Inside a robot joint this hollow shaft carries the motor's magnets and drives a strain wave gear at up to 4.4 Nm and 2020 rpm; 60 a year. Positions are in mm from its gear end. A wave generator, bore 22, is pressed on from 0 to 14 and thrusts with up to 207 N either way. A shaft seal runs on 25 diameter at 31.5 to 38.5. Ball bearings 25 × 47 × 12 sit at 41 to 53, where the shaft is located both ways, and at 112 to 124, where it floats. The magnet ring, bore 28.54, lies from 59 to 108. A brake disc with a 22.3 bore rests against the shaft at 127, clamped with 1500 N by a disc spring behind a 22 mm circlip at 132.6 to 133.8. An encoder hub, bore 22, follows up to 144.4. A cable tube, 18 in diameter, passes through and doesn't turn with the shaft.

Everything slides on from one end or the other, so the diameters fall from a 31.5 mm collar in the middle towards both ends. The collar stops the magnet ring at 59 mm, and 28.5 mm shoulders stop the two bearings.

The cable tube fixes the bore: 19 mm leaves 0.5 mm all round. That makes the wall thin at the ends, 1.5 mm under the wave generator and 1.0 mm under the circlip groove. Both are enough in C45, but only quenched and tempered. The torque gives about 5 MPa, and the clamped brake disc pulls the groove's section with 1500 / 63 = 24 MPa. The generator's press fit asks far more: at its tightest, 0.044 mm, it bears on the seat with about 51 MPa, which squeezes the wall with 2 × 51 × 22² / (22² − 19²) = 400 MPa. Quenched and tempered bar of this size yields at 430 MPa, normalised bar at 305 MPa.

The shaft is turned and drilled from both ends, then ground where fits matter. The generator's seat is 22.04 mm, a firm press fit that needs no key. The journals are 25.01 mm, and the front one also serves the seal. A second groove, in front of the first bearing, takes a snap ring for the thrust. Its cut runs out past the journal, to 26 mm: if it ended at the bearing's bore, 25.00 mm, the 25.01 mm journal would leave a skin of 0.005 mm over the groove, and the ring couldn't go in.

The model, in CadQuery:

```python
"""Rotor shaft large. z runs from the joint's output face, so the shaft's gear end lies at z = 11."""

import cadquery as cq

SNAP_T = 1.2
SNAP_DEEP = 0.5
CAM_GRIP = {22: 0.04, 18: 0.03}  # by diameter, the oversize of the rotor shaft in the wave generator's bore, H7/s5
STAR_Z = 1
HUB_Z = 7.8
SHAFT_Z = 18.4
GROOVE_W = 1.3

gear_levels = (8, 21, 52)  # ring's face, case's face, case's back
cam_w = 14
shield_z = 137
bearing = (6005, 25, 47, 12)  # number, bore, outside, width
tube_d = 18
end_r = 11  # both ends of the rotor shaft

front_z = gear_levels[2]
shoulder_z = front_z + bearing[3]
stator_z = shoulder_z + 3
rear_z = shield_z - 2 - bearing[3]
cam_z = gear_levels[0] + 3
rotor_seat = bearing[1] / 2 + 1.75


def oblong(x0, x1, y0, y1):
    return [(x0, y0), (x1, y0), (x1, y1), (x0, y1)]


def turned(section):
    """A section in (radius, height), revolved."""
    return cq.Workplane("XZ").polyline(section).close().revolve(360, (0, 0, 0), (0, 1, 0))


def snap_groove():
    """Root, run-out and flanks of the groove in front of the locating bearing, on the shaft. The cut runs out past the bearing's seat."""
    rim = bearing[1] / 2
    return rim - SNAP_DEEP, rim + SNAP_DEEP, front_z - SNAP_T, front_z - SNAP_T + GROOVE_W


def rotor_shaft():
    # the wave generator's seat, s5, and the two journals, k5
    end, journal = end_r + CAM_GRIP[2 * end_r] / 2, bearing[1] / 2 + 0.005
    cam, star = cam_z + cam_w, shield_z + STAR_Z
    hollow, seat, tail, top, collar = tube_d / 2 + 0.5, rotor_seat, end_r - 0.02, shield_z + SHAFT_Z, stator_z + 1
    return [
        (hollow, cam_z),
        (end - 0.4, cam_z), (end, cam_z + 0.4),
        (end, cam),
        (journal - 0.3, cam), (journal, cam + 0.3),
        (journal, shoulder_z),
        (seat, shoulder_z),
        (seat, collar),
        (seat + 1.5, collar),
        (seat + 1.5, collar + 2),
        (seat, collar + 2),
        (seat, rear_z - 0.3), (seat - 0.3, rear_z),
        (journal, rear_z),
        (journal, star - 0.2), (journal - 0.2, star),
        (tail, star),
        (tail, top - 0.4), (tail - 0.4, top),
        (hollow, top),
    ]


def clip_groove():
    return end_r - 0.5, end_r, shield_z + HUB_Z - GROOVE_W, shield_z + HUB_Z  # DIN 471


part = turned(rotor_shaft())
for groove in (clip_groove(), snap_groove()):
    part = part.cut(turned(oblong(*groove)))

result = part
```
